- Sets by hand the vacuum at which a bypass valve in a pool hose opens: 220 to 275 mbar at least. It also holds the valve's seat and lets water in.
- Datum: the hose's axis; heights run up a branch that ends at 75 mm.
- Branch bore: about 37 mm up to 48 mm height, then 40 mm. Two inlet windows, 28 × 12 mm, are centred at 55 mm.
- Two opposite guide screws, 2.2 mm in diameter, have their tips 18 mm from the branch's axis, at 68 and 71 mm.
- A 28 mm poppet presses up from below, flat from 19.6 mm diameter outward. With the seat at 40 mm its spring gives 12.4 N, changing by 0.885 N per mm.
- A 32 × 2.5 mm O-ring seals below the windows.
- A slotted lid, 2.5 mm thick, clicks into the outer end. Its rim, 39.1 mm across, is 0.9 mm high from the inner face; the rest is 38.1 mm across.
- Suction draws the knob in with up to 43 N. It must keep its setting and not come off.
- Under water; 50,000 a year.

For 250 mbar in the middle, 12.4 N needs 12.4 / 0.025 = 496 mm², so the seat's bore is 25 mm. Moving the seat 3 mm each way then gives 200 to 305 mbar.

A helical groove of 6 mm pitch runs on the guide screws and covers that travel in one turn. Its slope is only about 3°, so the 43 N of suction hardly tries to turn the knob, and the O-ring's friction keeps the setting. The ring is squeezed by 12% in its groove. The helix has shut ends, so the knob can't be wound off.

The seat ring hangs on four 4 mm posts. Whatever the angle, water from the windows finds a way between them. More comes through the hollow top, whose end has a snap groove for the lid.

Moulded PP suits all this. The outside splits open first, so that the lid's groove has room to strip off the core. A nearly square outer flank, which rises only 0.05 mm over the groove's 0.5 mm catch, is 6° off square and would lock on the core or tear. So that flank slopes at 45°, from 0.95 to 1.45 mm above the lid's shoulder, and the lip's crest runs on from there to 1.85 mm. The lid's rim still catches behind it, with about 0.1 mm of play. The rim, 49 mm across, meets the branch as the inner stop.

CAD program (CadQuery, mm):

```python
"""Regulator knob. It winds into the branch on the guide screws and carries the poppet's seat: winding it in loads the spring, and the bypass opens at a higher vacuum."""

import math
import cadquery as cq

branch_end = 75
land_d = 37
barrel_d = 39.2
knob_travel = 3
helix_pitch, helix_depth, helix_w, helix_flank = 6, 1.8, 2.1, 22  # the groove round the barrel. Its ends are shut, so the knob can't be screwed off
seat_z = 40
seat_d = 25
seat_h = 6.4
gland_d = 32.6
gland_w = 3.3
cage_d, cage_top, post_w = 30.4, 58.5, 4  # four posts carry the seat ring, so that the windows are open at every angle
knob_from, knob_end, knob_rim_d, knob_rim_t, knob_d, knob_wall = branch_end + knob_travel, 97, 49, 3, 42, 2.6
lid_t, lid_catch = 2.5, 0.45
follower_d = 2.2
follower_z = 68
follower_r = barrel_d / 2 - helix_depth + 0.2  # of the guide screws' tips
knob_turn = 360 * knob_travel / helix_pitch  # to each side


def tan(a):
    return math.tan(math.radians(a))


def knob_room():
    """The inside of the knob, from its seat up to the groove for the lid."""
    seat, barrel, cap = seat_d / 2, barrel_d / 2 - 2 * helix_depth, knob_d / 2 - knob_wall
    groove_r, shoulder = cap + 1.2, knob_end - lid_t
    return (
        cq.Workplane("XZ")
        .polyline([(0, seat_z), (seat, seat_z), (seat + 0.3, cage_top + 1), (barrel - 0.2, cage_top + 4.3), (barrel + 0.1, knob_from + 1.5), (cap - 0.2, knob_from + 4.5),
                   (cap, shoulder), (groove_r, shoulder), (groove_r, shoulder + 0.95), (groove_r - lid_catch - 0.05, shoulder + 1.45),
                   (groove_r - lid_catch - 0.05, shoulder + 1.85), (groove_r, knob_end), (0, knob_end)])  # the groove's outer flank slopes at 45 degrees, to strip off the core
        .close()
        .revolve(360, (0, 0), (0, 1))
    )


def knob_groove():
    """A right-hand helix. The lower screw meets its lower end when the knob is right out."""
    floor, flank = barrel_d / 2 - helix_depth, (helix_depth + 0.5) * tan(helix_flank)
    run_out = math.degrees(math.atan2(follower_d / 2, follower_r + 0.3))
    start = follower_z - helix_pitch * (knob_turn + run_out) / 360
    helix = cq.Wire.makeHelix(helix_pitch, helix_pitch * (2 * knob_turn + 180 + 3 * run_out) / 360, floor, center=cq.Vector(0, 0, start))
    return (
        cq.Workplane("XZ", origin=(floor, 0, start))
        .polyline([(0, -helix_w / 2), (helix_depth + 0.5, -helix_w / 2 - flank), (helix_depth + 0.5, helix_w / 2 + flank), (0, helix_w / 2)])
        .close()
        .sweep(cq.Workplane(obj=helix), isFrenet=True)
        .rotate((0, 0, 0), (0, 0, 1), 90 - knob_turn - run_out)
    )


ring, cage, barrel = land_d / 2 - 0.2, cage_d / 2, barrel_d / 2
low, high, ring_top = seat_z + (seat_h - gland_w) / 2, seat_z + (seat_h + gland_w) / 2, seat_z + seat_h
knob = (
    cq.Workplane("XZ")
    .polyline([(0, seat_z), (ring - 0.5, seat_z), (ring, seat_z + 0.5), (ring, low - 0.1), (gland_d / 2, low), (gland_d / 2, high), (ring, high + 0.1),
               (ring, ring_top), (cage, ring_top + 0.15), (cage, cage_top), (barrel, cage_top + 3.5), (barrel, knob_from), (knob_rim_d / 2, knob_from + 0.15),
               (knob_rim_d / 2, knob_from + knob_rim_t), (knob_d / 2, knob_from + knob_rim_t + 0.2), (knob_d / 2, knob_end), (0, knob_end)])
    .close()
    .revolve(360, (0, 0), (0, 1))
    .faces(">Z").edges().fillet(0.8)
    .cut(knob_groove())
    .cut(knob_room())
)

windows = (
    cq.Sketch()
    .push([(x * (post_w + cage + 2) / 2, (ring_top + cage_top) / 2 + 0.1) for x in (1, -1)])
    .rect(cage + 2, cage_top - ring_top - 0.9)
    .reset()
    .vertices()
    .fillet(1)
)
ports = cq.Workplane("XZ").workplane(offset=post_w / 2).placeSketch(windows).extrude(cage, taper=-1)  # ports between the posts

result = knob.cut(ports).cut(ports.mirror("XZ"))
```
